Please brace two neighbouring arm sockets of a vacuum lifter against each other. When the pane stands upright, its weight pushes the arms sideways, and the sockets stick out past the plates that join them.

Both are steel tubes 70 mm square, and their centre lines meet at the hub's axis at 27°. Take that axis as datum and X along the first socket. Its near side is the line Y = 35; a hose clip occupies it from X 511 outwards. At X 385 an arm's locking pin, 78 mm long with an 18 mm head, is drawn out through it, 34 mm from the tube's face towards the glass. The second socket's near side runs parallel to its own centre line, 35 mm from it. Of the two joining plates, the one towards the glass ends at X 280 and the front one at X 448.

Taking the whole side load on one brace, it sees about 11 kN, as push or pull. The joint is permanent, outdoors and painted with the frame. Each lifter has four such corners, so 400 a year.

Push is the harder case, because a flat brace can buckle. I use a strip of S355 plate, laser-cut and welded to both tubes, which are steel too.

It lands on the first socket from X 430 to 492, well outside the shorter joining plate and 19 mm short of the hose clip. On the second socket it lands from 352 to 392 mm out. The strip is then about 153 mm long and at least 37 mm wide. Its mid-plane sits 15 mm from the tubes' faces towards the glass: the strip crosses the way of the locking pin, and at this height the pin's head passes 7.5 mm in front of it.

In 3 mm plate, with its ends taken as hinged, it would buckle at 7.4 kN, below the load. In 5 mm it holds 34 kN, and the direct stress is 60 MPa.

All four edges are straight, and the two ends are cut to the sockets' 27°, so the welder can push the piece in until both ends touch. It is flat and the same from both faces, so turned over it fits the mirrored corners.

The part in CadQuery (millimetres):

```python
"""Gusset. The origin is its corner at X 430, Y 35 from the hub's axis, at mid-thickness; X and Y run as in the brief."""

from math import cos, radians, sin
import cadquery as cq

DIAGONAL = 27
SOCKET_W = 70
PLATE_T = 5  # thickness of the strip
GUSSET_TIP, GUSSET_REACH = 492, 392
GUSSET_HEEL = 430
GUSSET_LAND = 40


def polar(angle, along, across=0):
    """A place beside the arm that points at this angle."""
    a = radians(angle)
    return along * cos(a) - across * sin(a), along * sin(a) + across * cos(a)


side = SOCKET_W / 2
corners = [
    (GUSSET_HEEL, side),
    (GUSSET_TIP, side),
    polar(DIAGONAL, GUSSET_REACH, -side),
    polar(DIAGONAL, GUSSET_REACH - GUSSET_LAND, -side),
]
gusset = (
    cq.Workplane("XY")
    .polyline([(x - GUSSET_HEEL, y - side) for x, y in corners])
    .close()
    .extrude(PLATE_T / 2, both=True)
)

result = gusset
```
